Tools bolt to this part at the end of a 26 kg welding robot. Heights count from the reducer's output face.

Below: the reducer's output is 70 mm across and stands 8 mm proud of its fixed case. It has eight M5 threads on a 56 mm circle, the first 22.5° from the tool's pin. Above, at 14 mm: a tool face to ISO 9409-1-63-4-M6, that is four M6 threads on a 63 mm circle at 45° to the pin, a 6 mm pin hole on the same circle, and a 40 mm centring recess 6 mm deep.

Peak torque is 127 Nm. The load's centre may lie 200 mm beyond the tool face, which bends the joint at the reducer with 55 Nm. Tools are changed over the years, so threads and recess must last. The axis also needs a mark for its zero position, to line up with a 4 mm hole in the side of the hand housing, which holds the reducer: seen from the tool, a quarter turn clockwise from the pin. We build 150 a year.

Everything important is round and concentric, so the flange is turned, from pre-hardened 42CrMo4, then drilled, tapped and reamed. Steel also bears the small M5 heads: at 10 kN each they press with about 300 MPa, too much for soft aluminium.

The disc is 80 mm across. A 3 mm rim drops over the reducer's output to centre it, and stays 5 mm off the fixed case. The recess leaves 8 mm of steel over the output face, pierced by a 20 mm hole.

The eight M5 heads sink 6 mm, so the tool face stays flat. Set midway between pin and tool threads, each counterbore keeps 4.6 mm of steel to its neighbours. Their friction holds 8 × 10,000 × 0.15 × 0.028 = 336 Nm, against 127. The M6 threads run right through for full length. A reamed 4 mm hole in the disc's edge, 7 mm up, marks zero.

The part in build123d (millimetres):

```python
"""Tool flange."""

import math
from collections import namedtuple
from build123d import *

FLANGE_OUT = 154
STOCK = 3
PITCH = {3: 0.5, 4: 0.7, 5: 0.8, 6: 1, 8: 1.25, 10: 1.5, 12: 1.75, 16: 2, 20: 2.5}
CORE = {3: 2.5, 4: 3.3, 5: 4.2, 6: 5, 8: 6.8, 10: 8.5, 12: 10.2, 16: 14, 20: 17.5}
CLEAR = {3: 3.4, 4: 4.5, 5: 5.5, 6: 6.6, 8: 9, 10: 11, 12: 13.5, 20: 22}
SINK = 2.24  # ISO 10642 head across, in diameters
ZERO_HOLE = (4, 4)  # reamed on both sides of each axis: pins in the pair are in line at its zero
TURNED_PLAY = 0.05
GLAND_PITCH = 1.5
Cyclo = namedtuple("Cyclo", "output pilot flange flange_from flange_to length case_circle output_circle output_screws ratio")
Wave = namedtuple("Wave", "output body flange flange_from flange_to length case_circle case_screw output_circle output_screw ratio")
WAVE_25 = Wave(70, 86, 114, 8, 28, 38, 102, 4, 56, 5, 50)  # axis 6
WAVE_SCREWS = 8
HAND_FACE = 112
FLANGE_D, FLANGE_T, FLANGE_CIRCLE, FLANGE_RECESS, FLANGE_PIN = 80, 17, 63, (40, 6), 6  # ISO 9409-1-63-4-M6
WAVE_6 = HAND_FACE + WAVE_25.flange_to
CENTRE = [(0, 0)]
Flat = namedtuple("Flat", "z d at island", defaults=[(0, 0), 0])  # faced round, or a ring round an island
Bore = namedtuple("Bore", "top z d lead at", defaults=[1, (0, 0)])  # with its lead-in chamfer
Pocket = namedtuple("Pocket", "top z corners")
Holes = namedtuple("Holes", "kind d at top depth head", defaults=[None])  # tap, tap through, drill, spot, ream, ream blind or sink; head: a counterbore's (across, floor)
Side = namedtuple("Side", "plane cuts")  # what is machined from one direction


def polar(r, angle, at=(0, 0)):
    return at[0] + r * math.cos(math.radians(angle)), at[1] + r * math.sin(math.radians(angle))


def ring(d, count, first=0, at=(0, 0)):
    return [polar(d / 2, first + 360 * k / count, at) for k in range(count)]


def facing(origin, normal, x):
    return Plane(origin=origin, x_dir=x, z_dir=normal)


def moved(plane, x=0, y=0, z=0):
    return facing(plane.from_local_coords((x, y, z)), plane.z_dir, plane.x_dir)


def outline(points, plane=Plane.XY):
    """The face inside a polygon; a third number rounds that corner."""
    spots, runs = [Vector(p[0], p[1]) for p in points], []
    for k, p in enumerate(spots):
        r = points[k][2] if len(points[k]) > 2 else 0
        a, b = (spots[k - 1] - p).normalized(), (spots[(k + 1) % len(spots)] - p).normalized()
        half = math.radians(a.get_angle(b)) / 2
        runs.append((p + a * r / math.tan(half), p + (a + b).normalized() * r * (1 / math.sin(half) - 1), p + b * r / math.tan(half)) if r else (p,))
    edges = []
    for run, after in zip(runs, runs[1:] + runs[:1]):
        edges += [Edge.make_three_point_arc(*run)] if len(run) > 1 else []
        edges += [Edge.make_line(run[-1], after[0])] if (after[0] - run[-1]).length > 1e-6 else []
    face = Face(Wire(edges))
    return plane * (face if face.normal_at().Z > 0 else -face)


def spun(points, plane=Plane.XY):
    return Solid.revolve(outline(points, facing(plane.origin, -plane.y_dir, plane.x_dir)), 360, Axis(plane.origin, plane.z_dir))


def turn(points, plane=Plane.XY, mode=Mode.ADD):
    """Revolves (radius, height) points about the plane's normal."""
    revolve(outline(points, facing(plane.origin, -plane.y_dir, plane.x_dir)), Axis(plane.origin, plane.z_dir), mode=mode)


def prism(points, low, high, plane=Plane.XY, mode=Mode.ADD, taper=0):
    """Extrudes an outline from one height to another; taper narrows it on the way."""
    face = outline(points, plane.offset(low))
    extrude(face if high > low else -face, abs(high - low), taper=taper, mode=mode)


def sleeve(outer, inner, low, high, edge=0):
    """The section of a bush, with both outer edges broken."""
    r = outer / 2
    return [(inner / 2, low), *([(r - edge, low), (r, low + edge), (r, high - edge), (r - edge, high)] if edge else [(r, low), (r, high)]), (inner / 2, high)]


def core_of(d):
    return CORE.get(d, d - GLAND_PITCH)


def drilled_depth(holes):
    """A blind thread is drilled three pitches deeper."""
    return holes.depth + (3 * PITCH[holes.d] if holes.kind == "tap" else 0)


def hole_section(h):
    r, low = h.d / 2, h.top - h.depth
    if h.kind == "tap":
        floor = h.top - drilled_depth(h)
        points = [(0, floor - 0.18 * core_of(h.d)), (core_of(h.d) / 2, floor), (core_of(h.d) / 2, low), (r, low)]
    elif h.kind == "ream blind":
        points = [(0, low - 0.6 * (r - 0.15)), (r - 0.15, low), (r, low)]
    elif h.kind == "sink":
        points = [(0, low), (CLEAR[h.d] / 2, low), (CLEAR[h.d] / 2, h.top - (SINK * h.d - CLEAR[h.d]) / 2)]
        r = SINK * h.d / 2
    else:
        points = [(0, low), (r, low)]
    if h.head:
        points, r = points + [(r, h.head[1]), (h.head[0] / 2, h.head[1])], h.head[0] / 2
    return points + [(r, h.top), (0, h.top)]


def machine(*sides):
    """Cuts the faces, bores, pockets and holes of each side."""
    for plane, cuts in sides:
        for c in cuts:
            if isinstance(c, Flat):
                turn(sleeve(c.d, c.island, c.z, c.z + 4 * STOCK), moved(plane, *c.at), Mode.SUBTRACT)
            elif isinstance(c, Bore):
                r = c.d / 2
                mouth = [(r, c.top - c.lead), (r + c.lead, c.top)] if c.lead else [(r, c.top)]
                turn([(0, c.z), (r, c.z), *mouth, (0, c.top)], moved(plane, *c.at), Mode.SUBTRACT)
            elif isinstance(c, Pocket):
                prism(c.corners, c.z, c.top, plane, Mode.SUBTRACT)
            else:
                add([spun(hole_section(c)).moved(moved(plane, *p).location) for p in c.at], mode=Mode.SUBTRACT)


def zero_hole(spot, outward, axis):
    """A mastering hole, radial to its axis."""
    return Side(facing(spot, outward, axis), [Holes("ream blind", ZERO_HOLE[0], CENTRE, 1, ZERO_HOLE[1] + 1)])


Y = Vector(0, 1, 0)
Z = Vector(0, 0, 1)


def output_ring(unit):
    count = unit.output_screws if isinstance(unit, Cyclo) else WAVE_SCREWS
    return ring(unit.output_circle, count, 180 / count)


Turned = namedtuple("Turned", "section sides", defaults=[()])
FLANGE_FACE = FLANGE_OUT - WAVE_6
TOOL_SCREWS, TOOL_PIN = ring(FLANGE_CIRCLE, 4, 45), [(FLANGE_CIRCLE / 2, 0)]


def tool_flange_turning():
    r, seat, (recess, deep), low = FLANGE_D / 2, (WAVE_25.output + TURNED_PLAY) / 2, FLANGE_RECESS, FLANGE_FACE - FLANGE_T
    return Turned([(seat + 0.5, low), (r - 0.5, low), (r, low + 0.5), (r, FLANGE_FACE - 1), (r - 1, FLANGE_FACE), (recess / 2 + 0.5, FLANGE_FACE), (recess / 2, FLANGE_FACE - 0.5), (recess / 2, FLANGE_FACE - deep), (10, FLANGE_FACE - deep), (10, 0), (seat, 0), (seat, low + 0.5)],
                  [Side(Plane.XY.offset(FLANGE_FACE), [Holes("drill", CLEAR[5], output_ring(WAVE_25), 0, FLANGE_FACE, (9, -6)), Holes("tap through", 6, TOOL_SCREWS, 0, FLANGE_FACE), Holes("ream", FLANGE_PIN, TOOL_PIN, 0, 8)]),
                   zero_hole((0, -r, FLANGE_FACE / 2), -Y, Z)])


turned = tool_flange_turning()

with BuildPart() as piece:
    turn(turned.section)
    machine(*turned.sides)

result = piece.part
```
